- Sits at each end of a motor's rotor and spreads the clamping force over its stack of thin toothed sheets.
- Sheets: 61.79 mm across, ground together with this part after bonding; tooth roots at 58.8 mm.
- Shaft: 25 mm, bonded with epoxy.
- Clamped by a 28 mm collar at one end of the rotor, by a 32 mm washer under a nut at the other.
- The stator's bore is 62 mm. The rotor is slid into it with its magnets live, its shaft held between centres in line with the bore, and turns there at up to 2,000 rpm.
- It must not carry magnetic flux, nor ever stand out beyond the teeth; the rotor warms by about 75 °C.
- 12,000 a year.

Steel here would face the stator as an untoothed ring and waste flux. Aluminium 5052 doesn't, and a plain washer of it is pierced and blanked in one stroke.

It is 1.5 mm thick and reaches over the teeth, which the collar and washer alone would leave free to splay. The bore of 25.2 mm leaves 0.1 mm all round for epoxy, which keeps the rim true after grinding.

The outside can't simply match the sheets. Warmed by 75 °C, the aluminium grows about 12 x 10⁻⁶ x 30.9 x 75 = 0.028 mm more in radius than the steel. The rim is ground to 61.7 mm, 0.045 mm below the teeth, so it stays under them.

Its last millimetre tapers in by 0.4 mm. If the magnets pull the rotor aside during assembly, this taper meets the bore first and brings the rotor back to (62 - 61.7) / 2 = 0.15 mm off centre. It can't lead the teeth in: they stand 0.045 mm further out than the rim and clear the bore by only 0.105 mm. So the centres and the slide must keep the rotor within 0.1 mm of the bore's axis, or the first teeth strike the stator's edge.

CAD program (CadQuery, mm):

```python
"""End ring. Spreads the nut's and the collar's pressure over the cores, which lie on z = 0. Its tapered rim covers their teeth and guides the rotor toward the bore, but the teeth stand a little further out"""

import cadquery as cq

END_RING_D = 61.7
END_RING_T = 1.5
END_RING_BORE = 25.2
END_RING_LEAD = (0.4, 1)


def end_ring_rim():
    """Aluminium grows more than the cores when hot, so the rim is ground to below their teeth."""
    depth, length = END_RING_LEAD
    return [(END_RING_D / 2, 0), (END_RING_D / 2, END_RING_T - length), (END_RING_D / 2 - depth, END_RING_T)]


profile = [(END_RING_BORE / 2, 0), *end_ring_rim(), (END_RING_BORE / 2, END_RING_T)]

result = cq.Workplane("XZ").polyline(profile).close().revolve(360, (0, 0, 0), (0, 1, 0))
```
